We need a slide piece for the front wheel of a rubber track. The wheel's axle sits in a fork that a tensioner pushes forward, and at each end of the axle one of these pieces runs in a level slot of the track frame.

Measured outward from the fork's outer face: the frame begins at 1.5 mm. It is 12.7 mm thick on the inner side of the track and 7.9 mm on the outer. Both slots are 30.6 mm wide and let the axle move 77 mm. An M10 screw into the axle's end passes through the piece and must hold piece, fork and axle together while all three still slide.

When the machine climbs an edge, one wheel can carry half its weight, 8.4 kN, over its two pieces. Mud and grit get in. 600 a year, the same piece for both sides.

A round sleeve is enough: it can't jam by tilting in the slot, and when one side wears it can be turned. I turn it from C45 bar and zinc-plate it.

At 30 mm outside it has 0.6 mm of play in the slot, which lets grit through. The thicker frame side sets the length. It ends 1.5 + 12.7 = 14.2 mm from the fork, so at 15 mm the sleeve bears over the slot's whole thickness. The screw's head is narrower than the slot, so it clamps the sleeve and not the frame, and the wheel stays free to slide. On the thin side it stands further out, which does no harm, so one length serves both.

The load is 4.2 kN a sleeve. A round sleeve meets the slot's straight edge only along a line, so on the thin side the pressure peaks at 0.418 × √(4,200 × 210,000 / (7.9 × 15)) = 1,140 MPa. The frame's S355 begins to yield under such a line at some 1.8 × 355 = 640 MPa, so the full load does press a flat there. Even if the steel bore no more than 355 MPa, that flat would be 4,200 / (7.9 × 355) = 1.5 mm wide and 1.5² / (8 × 15) = 0.02 mm deep. Beside 0.6 mm of play that doesn't stop the sleeve, which moves only when the track is tensioned or the tensioner's spring gives way. The bore is 11 mm for the M10 screw, with a lead-in at both ends.

CAD program (build123d, mm):

```python
"""Idler guide. Its axis is z and its middle lies on z = 0, so the fork's outer face is at z = -7.5."""

import math
from functools import cache
from build123d import *

CLEAR = {3: 3.4, 4: 4.5, 5: 5.5, 6: 6.6, 8: 9, 10: 11, 12: 13.5, 16: 17.5}
IDLER_GUIDE = (30, 15)


def path(corners, closed):
    """Lines and arcs through corners and, counter-clockwise, round lobes."""
    count = len(corners)
    centres = [Vector(c[0], c[1]) for c in corners]
    radii = [c[2] if len(c) == 4 else 0 for c in corners]
    runs = []
    for k in range(count if closed else count - 1):
        j = (k + 1) % count
        gap = centres[j] - centres[k]
        along = gap.normalized().rotate(Axis.Z, -math.degrees(math.asin((radii[j] - radii[k]) / gap.length)))
        out = Vector(along.Y, -along.X)
        runs.append([centres[k] + out * radii[k], centres[j] + out * radii[j], along])
    arcs = {}
    for k in range(0 if closed else 1, len(runs)):
        before, after = runs[k - 1], runs[k]
        if len(corners[k]) == 3:
            back = corners[k][2] * math.tan(math.radians(before[2].get_angle(after[2])) / 2)
            before[1], after[0] = before[1] - before[2] * back, after[0] + after[2] * back
        if len(corners[k]) > 2:
            arcs[k] = Edge.make_tangent_arc(before[1], before[2], after[0])
    return Wire([e for k, (a, b, _) in enumerate(runs) for e in (arcs.get(k), Edge.make_line(a, b)) if e])


def outline(corners):
    face = Face(path(corners, True))
    return face if face.normal_at().Z > 0 else -face


def turned(profile, axis=Axis.Z):
    """Revolves (radius, length) corners about z or x into the part at hand."""
    face = Plane.XZ * outline(profile) if axis == Axis.Z else outline([(z, r, *rest) for r, z, *rest in profile])
    add(Solid.revolve(face, 360, axis))


@cache
def make_sleeve(outside, bore, length):
    """A boss, spacer or hinge tube, with a lead-in at each end."""
    r, b, end = outside / 2, bore / 2, length / 2
    with BuildPart() as part:
        turned([(b + 0.6, -end), (r - 0.8, -end), (r, 0.8 - end), (r, end - 0.8), (r - 0.8, end), (b + 0.6, end), (b, end - 0.6), (b, 0.6 - end)])
    return part.part


result = make_sleeve(IDLER_GUIDE[0], CLEAR[10], IDLER_GUIDE[1])
```
